Clinics let visitors handle a cosmetic glove before they order one. This sample lies loose on the desk beside a display of prosthetic hands.

- A left hand of small adult size, tan, relaxed, with visible knuckles.
- It lies palm down and keeps its shape while empty.
- Visitors pinch the palm, pull at the fingers and spread them apart, many times a day.
- It should feel like soft skin, and stretch enough to be drawn over a hand.
- Desk space: 170 × 110 mm, and 60 mm high.
- 50 a year; the buyer accepts a mould for it.

Soft TPE is chosen for a skin-like feel and for stretch. It can be injected round a core, which forms the hollow and the outside in one shot, and the stretch lets the core out through the cuff.

The wall is 1.3 mm. The palm is 1 mm thicker, since that is where visitors pinch. The webs between the fingers are padded by up to 0.9 mm, because the creases there run thin and are what tears when fingers are spread.

The glove is moulded in the pose in which it lies, fingers slightly curled, so it looks relaxed as long as the wall carries itself. In the gel usual for such gloves (about Shore 00 25, 0.08 MPa) it would not: the flat top of the cuff, taken as a strip 50 mm long and 1.3 mm thick held at both ends, would sag by wL⁴/384EI = 12.8 mm under its own weight, and the hollow below it is only 9.4 mm high. The glove is therefore moulded in a TPE of about Shore A 30 (1.1 MPa), which sags by 0.9 mm and still stretches to several times its length. It is firmer to the touch than the gel, so feel a moulded sheet of it before the glove is made. Knuckles are raised by about 1 mm where the fingers leave the hand, and by about 0.4 mm at the middle joints; the 1.5 mm in the program is the push on the control points, which the smooth skin follows only in part.

The mould sets two limits on the shape. Seen along its pull, the digits must stand about 1 mm or more apart, so that no steel is caught behind the core. Seen square to the desk, the outlines of thumb and forefinger touch, so the upward pull has to lean 4° toward the thumb's side: the forefinger lies about 22 mm higher than the thumb there, and 22 × tan 4° opens a gap of 1.5 mm. The other fingers stay about 2 mm or more apart. The flat cuff widens a little toward its rim, to about 57 mm, to help the core out.

The part in FreeCAD (millimetres):

```python
"""Tan glove, drawn upright: the cuff's rim at Z = 0, the fingers along +Z, the thumb toward -X and the palm, which lies on the desk, toward -Y.
Its wall carries itself in a TPE of about Shore A 30, but not in a soft gel."""

import math
import FreeCAD as App
import Part
from FreeCAD import Vector

GLOVE_WALL, PALM_PAD, WEB_PAD = 1.3, 1, 0.9  # the palm is thicker where visitors pinch it; the webs are padded because their creases run thin
HOOP_SWELL, TIP_LEAD, TIP_TAPER = 1.07, 1.2, 0.95  # a square cage stands this far outside a round digit
SIDE_SPAN, BALL_SPAN, WEB_SPREAD, KNUCKLE_SPREAD = 24, 36, 2.5, 7
TAN = dict(
    rows=[
        (0, -29, 28, 1, 13, 4, 0),  # the cuff gapes a little to let the core out
        (14, -30, 25, 1, 17, 2.8, 0),
        (30, -31, 21, 0, 25, 2.3, 0),
        (46, -32, 22.5, 1, 31.5, 2.3, 0, (15.5, 13.5, 9)),
        (59, -37, 23, 3.5, 36, 2.5, 0.25, (21.5, 15.5, 11)),
        (73, -38.5, 24.5, 10.5, 37, 2.5, 0.15),
        (79, -38.5, 22.5, 14.5, 38.5, 1.8, 0.1),
    ],
    thenar=-26,
    knuckles=1.5,
    thumb=[(29.5, 11, 85.5, 7.5), (29, 9.5, 104, 7), (30.5, 7.5, 116.5, 6.5)],
    fingers=[
        [(-33.5, 22.5, 86.5, 5.5), (-35, 20, 96.5, 5.5), (-35, 13.5, 107, 5.5), (-35.5, 7, 115, 5)],
        [(-18, 28.5, 91.5, 6.5), (-17.5, 30, 106.5, 6), (-17.5, 19.5, 123, 5.5), (-18, 8, 134, 5)],
        [(-3.5, 33, 95.5, 7), (0, 36, 112, 7), (1, 26, 131, 6), (-1, 11, 144, 5)],
        [(13.5, 32, 94.5, 7.5), (16, 33, 108, 7), (18, 24, 122, 6), (17, 15, 136, 5)],
    ],
)


def direction(angle):
    """The unit vector at an angle from +X, in the XY plane."""
    return Vector(math.cos(math.radians(angle)), math.sin(math.radians(angle)), 0)


def stations(joints, passes=1):
    """Centre, heading and radius along a digit; each pass rounds its knuckles further."""
    rows = joints
    for _ in range(passes):
        rows = [rows[0], *([u + (v - u) * t for u, v in zip(a, b)] for a, b in zip(rows, rows[1:]) for t in (0.25, 0.75)), rows[-1]]
    centres = [Vector(*row[:3]) for row in rows]
    return [(centres[k], (centres[min(k + 1, len(rows) - 1)] - centres[max(k - 1, 0)]).normalize(), row[3]) for k, row in enumerate(rows)]


def glove_cage(rows, thenar, thumb, fingers, knuckles=0):
    """The control points of a glove's outside, the quads between them, and where its wall is thicker."""
    points, quads, pad = [], [], {}
    outward = direction(thenar)

    def ring(places):
        points.extend(places)
        return list(range(len(points) - len(places), len(points)))

    def band(a, b):
        quads.extend((a[k - 1], a[k], b[k], b[k - 1]) for k in range(len(a)))

    def hoop(centre, way, r, across):
        across = (across - way * across.dot(way)).normalize()
        return [centre + (across * u + way.cross(across) * v) * (r * HOOP_SWELL) for u, v in ((-1, -1), (1, -1), (1, 1), (-1, 1))]

    def sleeve(joints, across):
        root, _, *rest, (centre, way, r) = stations(joints)
        hoops = [ring(hoop(*station, across)) for station in (root, *rest, (centre + way * (r * TIP_LEAD), way, r * TIP_TAPER))]
        for a, b in zip(hoops, hoops[1:]):
            band(a, b)
        quads.append(tuple(hoops[-1]))
        return hoops[0]

    def on_row(row, angles):
        z, x0, x1, y0, y1, full, slope = row[:7]
        spots = [direction(a) for a in angles]
        spots = [s * (1 / (abs(s.x) ** full + abs(s.y) ** full) ** (1 / full)) for s in spots]
        return [Vector((x0 + x1 + s.x * (x1 - x0)) / 2, (y0 + y1 + s.y * (y1 - y0) + slope * s.x * (x1 - x0)) / 2, z) for s in spots]

    def palm_ring(row, first, last):
        """Eight points across the palm and eight back; first and last are the angles beside the thumb."""
        step = (360 + first - last) / 15
        return ring(on_row(row, [first - step * k for k in range(7, -1, -1)] + [last + step * k for k in range(8)]))

    # Cuff, wrist and palm. Up to its web, each ring has four more points for the ball of the thumb.
    web = max(k for k, row in enumerate(rows) if len(row) > 7) + 1
    below = None
    for k, row in enumerate(rows):
        if k > web:
            palm, ball = palm_ring(row, -SIDE_SPAN, SIDE_SPAN), []
        elif k == web:
            palm, ball = palm_ring(row, thenar - SIDE_SPAN, thenar / 2 + SIDE_SPAN), sleeve(thumb, outward)
            quads.append((palm[7], ball[0], ball[3], palm[8]))
            pad[palm[8]] = WEB_PAD / 2
        elif len(row) > 7:
            palm, (x, y, r) = palm_ring(row, thenar - BALL_SPAN, thenar + BALL_SPAN), row[7]
            _, front, back, _ = hoop(Vector(x, y, row[0]), Vector(0, 0, 1), r, outward)
            ball = ring([(points[palm[7]] + front) * 0.5, front, back, (points[palm[8]] + back) * 0.5])
            pad.update(dict.fromkeys(palm[4:7], PALM_PAD))
        else:
            palm, ball = palm_ring(row, thenar - 45, thenar + 45), ring(on_row(row, [thenar + a for a in (-27, -9, 9, 27)]))
        level = palm[:8] + ball + palm[8:]
        if below:
            band(below, level)
        below = palm if k == web else level

    # Fingers, with a web between each two
    roots = [sleeve(joints, Vector(1, 0, 0)) for joints in fingers]
    band(below, [k for root in roots for k in root[:2]] + [k for root in roots[::-1] for k in root[2:]])
    for a, b in zip(roots, roots[1:]):
        quads.append((a[1], b[0], b[3], a[2]))
        for i, j in ((a[1], b[0]), (a[2], b[3])):
            skew = (points[j] - points[i]) * 0.25
            spread = Vector(WEB_SPREAD, -skew.y, -skew.z)
            points[i], points[j] = points[i] - spread, points[j] + spread
            pad[i] = pad[j] = WEB_PAD

    # Knuckles on the back: one where each finger leaves the hand, and one at its middle joint
    for root, middle, *_ in fingers:
        for x, y, z in ((*root[:2], rows[-1][0]), middle[:3]):
            for k, p in enumerate(points):
                if p.y > y:
                    points[k] = p + Vector(0, knuckles * math.exp(-((p.x - x) ** 2 + (p.z - z) ** 2) / KNUCKLE_SPREAD ** 2), 0)

    return [(p.x, p.y, p.z) for p in points], quads, pad


def patch_nets(cage, quads):
    """The 4 x 4 Bezier poles of each quad of a Catmull-Clark cage, and where each of the cage's points lies on the surface."""
    mean = lambda places: tuple(sum(c) / len(places) for c in zip(*places))
    turned_quads = [q[k:] + q[:k] for q in quads for k in range(4)]
    following = {}
    for a, b, _, _ in turned_quads:
        following.setdefault(a, []).append(b)
    rim = {a: b for a, b, _, _ in turned_quads if a not in following[b]}
    inner = {(a, b): mean([cage[a]] * (4 if a in rim else len(following[a])) + [cage[b], cage[d]] * 2 + [cage[c]]) for a, b, c, d in turned_quads}
    beside = {(a, d): inner[a, b] for a, b, _, d in turned_quads}
    edge = lambda a, b: mean([cage[a], cage[a], cage[b]] if a in rim and b in rim else [inner[a, b], beside[a, b]])
    corner = {a: mean([inner[a, b] for b in others]) for a, others in following.items()}
    corner.update({b: mean([cage[a], cage[rim[b]]] + [cage[b]] * 4) for a, b in rim.items()})
    nets = [[[corner[a], edge(a, d), edge(d, a), corner[d]], [edge(a, b), inner[a, b], inner[d, a], edge(d, c)],
             [edge(b, a), inner[b, c], inner[c, d], edge(c, d)], [corner[b], edge(b, c), edge(c, b), corner[c]]] for a, b, c, d in quads]
    return nets, corner


def glove_nets(form):
    """The outer patches of a glove, and those of a second cage that is drawn in until it leaves the wall."""
    cage, quads, pad = glove_cage(**form)
    outside, skin = patch_nets(cage, quads)
    normals = [Vector() for _ in cage]
    for quad, net in zip(quads, outside):
        for k, (i, j, u, v) in zip(quad, ((0, 0, 1, 1), (3, 0, 2, 1), (3, 3, 2, 2), (0, 3, 1, 2))):
            spot = Vector(*skin[k])
            normal = (Vector(*net[u][j]) - spot).cross(Vector(*net[i][v]) - spot).normalize()
            normals[k] = normals[k] + normal * ((u - i) * (v - j))
    normals = [Vector(n.x, n.y, n.z if p[2] > cage[0][2] else 0).normalize() for p, n in zip(cage, normals)]
    goal = [tuple(Vector(*skin[k]) - n * (GLOVE_WALL + pad.get(k, 0))) for k, n in enumerate(normals)]
    for _ in range(6):
        cage = [tuple(c + g - s for c, g, s in zip(cage[k], goal[k], skin[k])) for k in range(len(cage))]
        inside, skin = patch_nets(cage, quads)
    return outside, inside


def bezier_face(net, hand):
    surface = Part.BezierSurface()
    surface.increase(3, 3)
    for i, row in enumerate(net, 1):
        for j, (x, y, z) in enumerate(row, 1):
            surface.setPole(i, j, Vector(hand * x, y, z))
    return surface.toShape()


def glove_skins(form, hand=1):
    """The faces of the outer and the inner skin, open at the cuff. hand: 1 a right one, -1 a left one."""
    return [[bezier_face(net, hand) for net in nets] for nets in glove_nets(form)]


def cuff_edge(skin):
    z = min(v.Z for face in skin for v in face.Vertexes)
    edges = [e for face in skin for e in face.Edges if all(abs(v.Z - z) < 1e-4 for v in e.Vertexes)]
    return Part.Wire(Part.sortEdges(edges)[0])


form = TAN
hand = -1

outer, inner = glove_skins(form, hand)
cuff = Part.makeFace([cuff_edge(outer), cuff_edge(inner)], "Part::FaceMakerBullseye")
moulding = Part.Solid(Part.Shell(outer + inner + cuff.Faces))
if moulding.Volume < 0:
    moulding.reverse()

result = moulding
Part.show(result)
```
